The lower end of a vertical spindle's housing needs closing against spray, and the bearings above it need holding up. The lower face of the bottom bearing is the datum. Its outer ring is 90 mm across, and everything inside 77 mm must stay untouched. The housing has a shoulder 2 mm below the datum, with six M4 threads on a 105 mm circle, 11 mm deep. Below that it opens to 121 mm and ends 10 mm under the datum; nothing should stick out further. A 56 mm shaft passes through and turns slowly. Its lip seal is 72 mm outside and 7 mm wide. When the channel is drained, spindle and model hang on this part with about 180 N. Five a year.

The cap has to press on the bearing and not on the housing. Its spigot is 2.2 mm high against a shoulder 2 mm down, so a gap of 0.2 mm stays open and the screws clamp the outer ring. The spigot is hollowed to 80 mm, which keeps it off the bearing's seal. But an empty gap also lets spray in, round the rim and past the screws, as far as the bearing's steel outer ring. So a 1 mm bead of neutral-cure silicone goes round the flange when the cap is fitted, midway between the spigot and the screw holes, with none on the spigot's face. Pressed to 0.2 mm it spreads to about 4 mm, and there is a little over 5 mm of room. It gets a day to cure before the cap is wetted. To take the cap off again, the model and its linkage come off first, because they hang on these screws. Then the housing is unbolted from the machine and the flinger drawn off the spindle's top, as it would stop the spindle after 0.5 mm. Under a press, the screws come out and the spindle is pressed down, so that the bearing pushes the cap off; the silicone is then renewed.

The lip seal sits in a 72 mm seat, 7 mm deep. A 2 mm floor under it, open to 58 mm for the shaft, keeps it from dropping out. The whole is 10 mm high and ends flush with the housing. Six countersunk M4 screws keep it so; at 180 N each carries 30 N besides its clamping.

I turn it from 6061. Spigot and seal seat are cut in one chucking, because the seal has to run true to the bearing. Then it is drilled and anodised.

The part in build123d (millimetres):

```python
"""Seal cap."""

import math
from build123d import *

CLEAR = {3: 3.4, 4: 4.5, 5: 5.5, 6: 6.6, 8: 9, 10: 11}
SUNK_HEAD = 9.2  # countersink for ISO 10642 M4
WIDE_SLIP = 0.2
BEARING_D = 90
CAP_D, CAP_T, CAP_CIRCLE, SEAL_D, SEAL_W = 120, 9, 105, 72, 7
# The flange stays 0.2 clear of the housing; a bead of silicone between spigot and screw holes fills the gap when the cap is fitted
SEAL_CAP = [(29, -CAP_T - 1), (CAP_D / 2, -CAP_T - 1, 0.5), (CAP_D / 2, -2.2), ((BEARING_D - WIDE_SLIP) / 2, -2.2), ((BEARING_D - WIDE_SLIP) / 2, 0, 0.5), (40, 0), (40, -1),
            (SEAL_D / 2, -1, 0.5), (SEAL_D / 2, -1 - SEAL_W), (29, -1 - SEAL_W)]
UP = (0, 0, 1)
DOWN = (0, 0, -1)
BASE = (Align.CENTER, Align.CENTER, Align.MIN)


def polar(radius, angle):
    return radius * math.cos(math.radians(angle)), radius * math.sin(math.radians(angle))


def circle_of(d, count, start=0):
    return [polar(d / 2, start + 360 * k / count) for k in range(count)]


def at(points, z):
    return [(x, y, z) for x, y in points]


CAP_HOLES = circle_of(CAP_CIRCLE, 6, 30)


def outline(corners):
    """A polygon; a third number rounds that corner."""
    with BuildSketch() as sketch:
        with BuildLine():
            Polyline(*[c[:2] for c in corners], close=True)
        make_face()
        for x, y, radius in (c for c in corners if len(c) > 2):
            fillet(sketch.vertices().sort_by_distance((x, y, 0))[0], radius)
    face = sketch.face()
    return face if face.normal_at().Z > 0 else -face


def chamfered(profile):
    """A turned profile with its chamfers worked out."""
    points = []
    for before, here, after in zip(profile[-1:] + profile, profile, profile[1:] + profile[:1]):
        for other in (before, after) if len(here) > 2 else ():
            step = here[2] / math.dist(here[:2], other[:2])
            points.append(tuple(a + (b - a) * step for a, b in zip(here[:2], other[:2])))
        points += [here] * (len(here) == 2)
    return points


def turn(profile, mode=Mode.ADD):
    revolve(Plane.XZ * outline(chamfered(profile)), Axis.Z, mode=mode)


def boss(points, way, d, length, mode=Mode.ADD):
    with Locations(*[Plane(p, z_dir=way) for p in points]):
        Cylinder(d / 2, length, align=BASE, mode=mode)


def drill(points, way, d, depth):
    boss(points, way, d, depth, Mode.SUBTRACT)


def countersink(points, way, d=CLEAR[4], across=SUNK_HEAD):
    with Locations(*[Plane(p, z_dir=way) for p in points]):
        Cone(across / 2, d / 2, (across - d) / 2, align=BASE, mode=Mode.SUBTRACT)


with BuildPart() as part:
    turn(SEAL_CAP)
    drill(at(CAP_HOLES, 0), DOWN, CLEAR[4], CAP_T + 1)
    countersink(at(CAP_HOLES, -CAP_T - 1), UP)

result = part.part
```
